Behind a gantry's cross beam, the leads from the left carriage must run protected to the middle, where they enter an energy chain. Design the channel for the left half.

Coordinates are from the beam's centre: x to the right, y to the rear, z up.
- Brackets carry it at z = 100, with M5 threads at x = -2024, -1204 and -384, each at y = 208 and 382.
- The leads come up from below in a bundle about 90 mm wide, around x = -1850, y = 290.
- The chain is 140 mm wide and centred on y = 290. Its end tongue has two M6 holes at x = -122.5, y = 232 and 348.
- A lid fits over the outside, held by M5 screws at x = -2195, -1245 and -295, at z = 118 on both sides.
- Another channel continues to the right from x = -40.

It carries about 10 kg of leads at 0.6 g, among sparks. We build 30 a year.

A shallow U in 3 mm S235, laser-cut, bent twice and painted, meets all of this. It runs from x = -2290 to -40, 2250 mm in one piece. With brackets 820 mm apart, 10 kg of leads hardly bends it.

The floor is 210 mm wide, from y = 190 to 400. That places the bracket screws along its edges, clear of the bundle of leads.

The sides are only 28 mm high. They stiffen the floor and give the lid something to grip, while the leads stay easy to lay from above. Each side has three M5 clinch nuts, since 3 mm of sheet is thin for a thread that is opened for service.

The leads enter through a window of 220 x 110 mm. It is long in x because they arrive on a slope and still have to curve level. Its corners have an 8 mm radius, so that a rubber edging can follow them.

CAD program (CadQuery, mm):

```python
"""Cable trough."""

import cadquery as cq


def both(half, middle=0):
    return middle - half, middle + half


def row(pitch, count, middle=0):
    return [middle + pitch * (k - (count - 1) / 2) for k in range(count)]


CLEAR = {4: 4.5, 5: 5.5, 6: 6.6, 8: 9, 10: 11, 12: 13.5, 16: 17.5}  # ISO 273 medium
CLINCH_HOLE = 6.4
SHEET = 3  # trays
BEND_R = 3
TROUGH_Y = (190, 400)
TROUGH_Z = 100
TROUGH_LIP = 28
TROUGH_X = (-2290, -40)
TROUGH_BRACKETS = row(820, 6)
BRACKET_TRAY_SCREWS = [(26, 208), (26, 382)]
LID_SCREWS = [(x, 118) for x in row(950, 3, -1245)]
TROUGH_WINDOW = (220, 110)
TROUGH_WINDOW_X = -1850
WINDOW_R = 8
CHAIN_W = 140
TONGUE = 45
TONGUE_INSET = 12
TRUNK_Y = 290
Y_CHAIN_START = -100

start, end = TROUGH_X
front, back = TROUGH_Y
top = TROUGH_Z + TROUGH_LIP

# Folded tray
tray = (
    cq.Workplane("YZ", origin=(start, 0, 0))
    .polyline([
        (back, top), (back, TROUGH_Z), (front, TROUGH_Z), (front, top),
        (front + SHEET, top), (front + SHEET, TROUGH_Z + SHEET),
        (back - SHEET, TROUGH_Z + SHEET), (back - SHEET, top),
    ])
    .close()
    .extrude(end - start)
)
tray = tray.edges("|X and >>Z[1]").fillet(BEND_R)
tray = tray.edges("|X and <Z").fillet(BEND_R + SHEET)

# Bracket screws
floor = cq.Workplane("XY", origin=(0, 0, TROUGH_Z))
bracket_screws = [
    (x + dx, y) for x in TROUGH_BRACKETS if start < x < end for dx, y in BRACKET_TRAY_SCREWS
]
tray = tray.cut(floor.pushPoints(bracket_screws).circle(CLEAR[5] / 2).extrude(SHEET))

# Cable window
window = (
    cq.Workplane("XY", origin=(TROUGH_WINDOW_X, TRUNK_Y, TROUGH_Z))
    .box(*TROUGH_WINDOW, SHEET, centered=(True, True, False))
    .edges("|Z")
    .fillet(WINDOW_R)
)
tray = tray.cut(window)

# Screws of the chain's fixed end
chain_screws = [
    (Y_CHAIN_START - TONGUE / 2, y) for y in both(CHAIN_W / 2 - TONGUE_INSET, TRUNK_Y)
]
tray = tray.cut(floor.pushPoints(chain_screws).circle(CLEAR[6] / 2).extrude(SHEET))

# Lid screws, through both walls
tray = tray.cut(
    cq.Workplane("XZ", origin=(0, back, 0))
    .pushPoints(LID_SCREWS)
    .circle(CLINCH_HOLE / 2)
    .extrude(back - front)
)

result = tray
```
